A spring pin locks a pallet fork sideways. We need the lever that lifts it and keeps it lifted, so that the user has both hands for the fork.

The pin is vertical, 9.9 mm in diameter, and comes up through a 10.5 mm hole in a flat steel face. The lever turns on a 4 mm cross pin, whose axis is 6.5 mm above that face when locked. The spring pin ends 5 mm above that axis. It must rise 13 mm, against a spring force that grows from 22 to 45 N.

The face extends 34 mm either side of the pin's axis. The fork's shank stands 10 mm in front of that axis, and the cross pin's 1 mm head must fit between lever and shank. Nothing stands above the face but the shank, which ends 15 mm over it. Gloved hands, at most 50 N, greased, mud about. Two per attachment, so 6,000 a year.

The lever is its own cam. Lying flat, its foot is 6.5 mm from the pivot; stood upright, it rests on an end 19.5 mm away. The difference is the 13 mm of lift. That end is flat and reaches past the pivot on both sides, so the spring holds the lever upright.

It is a channel folded from 1.9 mm DC01 sheet, zinc plated. The cheeks are 11.5 mm apart and stand on the face either side of the 10.5 mm hole. The web roofs the hole against mud. At 15.3 mm wide it leaves 2.35 mm to the shank for the cross pin's head.

The cam's corner has a 4 mm radius to roll over smoothly. The grip reaches 48 mm from the pivot, 14 mm past the face's edge, where a glove can get under it. Before friction the hand needs at most 45 × 15.7 / 48 = 15 N. The 4.3 mm holes are drilled after folding, so they line up.

The part in CadQuery (millimetres):

```python
"""Lock lever. A channel astride the pin. Laid flat it lets the pin down and roofs its hole; stood on its end it holds the pin up."""

import cadquery as cq

LOCK_GUIDE = 10.5
LOCK_LIFT = 13
LEVER_T, LEVER_R, LEVER_H, LEVER_L, LEVER_GRIP, LEVER_NECK, CAM_R, LEVER_HOLE = 1.9, 1.9, 13, 48, 5, 8, 4, 4.3
LEVER_GAP = LOCK_GUIDE + 1  # its cheeks stand on the face either side of the pin's hole
CAM = LEVER_H / 2 + LOCK_LIFT


def lever_cheek(top):
    """The lever seen from the side, up to that height: the cam lies left of the pivot, the grip right."""
    foot, under = -LEVER_H / 2, LEVER_H / 2 - LEVER_GRIP
    bends = [(-CAM, foot), (LEVER_NECK, foot), (LEVER_NECK + under - foot, under)]
    return (
        cq.Workplane("XZ")
        .polyline([*bends, (LEVER_L, under), (LEVER_L, top), (-CAM, top)])
        .close()
        .extrude(LEVER_GAP, both=True)
        .edges("|Y").edges("not(>X or >Z)").fillet(CAM_R)
        .edges("|Y and >X").edges("<Z").fillet(LEVER_R)
    )


top = LEVER_H / 2 + LEVER_T
section = cq.Workplane("YZ", origin=(-CAM, 0, top - LEVER_H))
channel = (
    section.rect(LEVER_GAP + 2 * LEVER_T, 2 * LEVER_H)
    .extrude(CAM + LEVER_L)
    .edges("|X").fillet(LEVER_R + LEVER_T)
)
inside = (
    section.rect(LEVER_GAP, 2 * LEVER_H - 2 * LEVER_T)
    .extrude(CAM + LEVER_L)
    .edges("|X").fillet(LEVER_R)
)
pivot = cq.Workplane("XZ").circle(LEVER_HOLE / 2).extrude(LEVER_GAP, both=True)

result = channel.cut(inside).intersect(lever_cheek(top + LEVER_T)).cut(pivot)
```
